- Carries the left nose pad of a pair of eyeglasses from the lens rim.
- Datum: the middle of the rim's nose-facing side, 0.8 mm above the lens centre. The rim there is nearly upright, 2 mm deep and of spring-steel wire.
- The pad hangs in a small metal box. The middle of the box's top lies 7.1 mm behind the datum, 4.0 mm below it and 2.0 mm toward the temple. The top leans 24 degrees toward the nose.
- A block on the rim begins 2.1 mm below the datum.
- An optician resets the pad's height and spread with pliers, and it must then stay put.
- Load in wear: half of a 25 g frame, about 0.12 N.
- Sweat and skin contact.
- 20,000 a year.

The arm must yield to pliers but not to the frame's weight. Soft 316 wire of 1.1 mm does both: at 200 MPa it starts to bend under about 200 x 0.131/7 = 3.7 N at the box, thirty times the load in wear. Spring wire would jump back from the pliers.

The wire is bent to a gooseneck. It runs up along the rim, turns back, and comes down square onto the leaning top of the box. That leaves free length to bend in several directions. All bends have a 1.5 mm radius, which one bending tool can make.

Round wire would touch the rim only along a line. A flat 0.15 mm deep gives a seat about 0.75 mm wide, with room for a weld along both sides. The foot ends 1.9 mm below the datum, 0.2 mm clear of the block.

CAD program (CadQuery, mm):

```python
"""Left pad arm.

The origin is on the wire's axis, 0.4 mm toward the nose and 0.35 mm behind the brief's datum;
x points toward the nose, y forward, z up along the rim.
"""

import cadquery as cq

LENS_W, BETWEEN_LENSES = 52, 20.4
LOBES, LOBE_R = [(3, 2.7), (-3, 2), (-0.2, -3)], 23
WRAP = 5
RIM_W = 1
RIM_D = 2
PAD_X, PAD_DROP, PAD_LEAN, PAD_SPLAY = 12.3, 4.7, 24, 20
PAD_Y = 7.5
BOX_H = 3.2
ARM_D, ARM_RISE, ARM_FOOT, ARM_TOP = 1.1, 0.8, -1.9, 3
ARM_Y, ARM_SPAN, ARM_END, ARM_R, ARM_ON_BOX = 0.35, 3, 1.5, 1.5, (0.2, -0.4)
ARM_SEAT = 0.15  # depth of the flat with which the arm lies on the rim


def nose_side(height):
    """A place in the middle of the rim's section beside the nose: x toward the nose, y forward, z up along the rim."""
    lobe = cq.Vector(*LOBES[1], 0)  # the rim beside the nose is an arc about this lobe
    out = (cq.Vector(-LENS_W / 2, height, 0) - lobe).normalized()
    return cq.Location(cq.Plane(lobe + out * LOBE_R, out, cq.Vector(out.y, -out.x, 0)))


EYE_Z = (LENS_W + RIM_W) / 2
EYE = (
    cq.Location((BETWEEN_LENSES / 2, 0, EYE_Z), (0, 0, WRAP))
    * cq.Location((LENS_W / 2, 0, 0), (90, 0, 0))
)
PAD = (
    cq.Location((PAD_X, PAD_Y, EYE_Z - PAD_DROP), (0, -PAD_LEAN, 0))
    * cq.Location((0, 0, 0), (0, 0, -PAD_SPLAY))
    * cq.Location((0, 0, 0), (-90, 0, 0))
)
ARM = EYE * nose_side(ARM_RISE) * cq.Location(((RIM_W + ARM_D) / 2 - ARM_SEAT, -ARM_Y, 0))


def arm_line():
    """A gooseneck: up along the rim, back, and down onto the pad box."""
    x, z = ARM_ON_BOX
    onto_box = [
        cq.Vector(*(ARM.inverse * PAD * cq.Location((x, -BOX_H / 2 - above, z))).toTuple()[0])
        for above in (ARM_END, 0)
    ]
    points = [
        cq.Vector(0, 0, ARM_FOOT),
        cq.Vector(0, 0, ARM_TOP),
        cq.Vector(0, -ARM_SPAN, ARM_TOP),
        *onto_box,
    ]
    return cq.Workplane(obj=cq.Wire.makePolygon(points).fillet(ARM_R))


def arm_seat():
    """The room that the rim takes out of the left pad arm."""
    return cq.Workplane("XY", origin=(ARM_SEAT - (RIM_W + ARM_D) / 2, ARM_Y, 0)).box(
        RIM_W, RIM_D, 2 * ARM_TOP + ARM_D
    )


# The flat ends in a step behind the rim; it is ground rather than coined
result = (
    cq.Workplane("XY", origin=(0, 0, ARM_FOOT))
    .circle(ARM_D / 2)
    .sweep(arm_line())
    .cut(arm_seat())
)
```
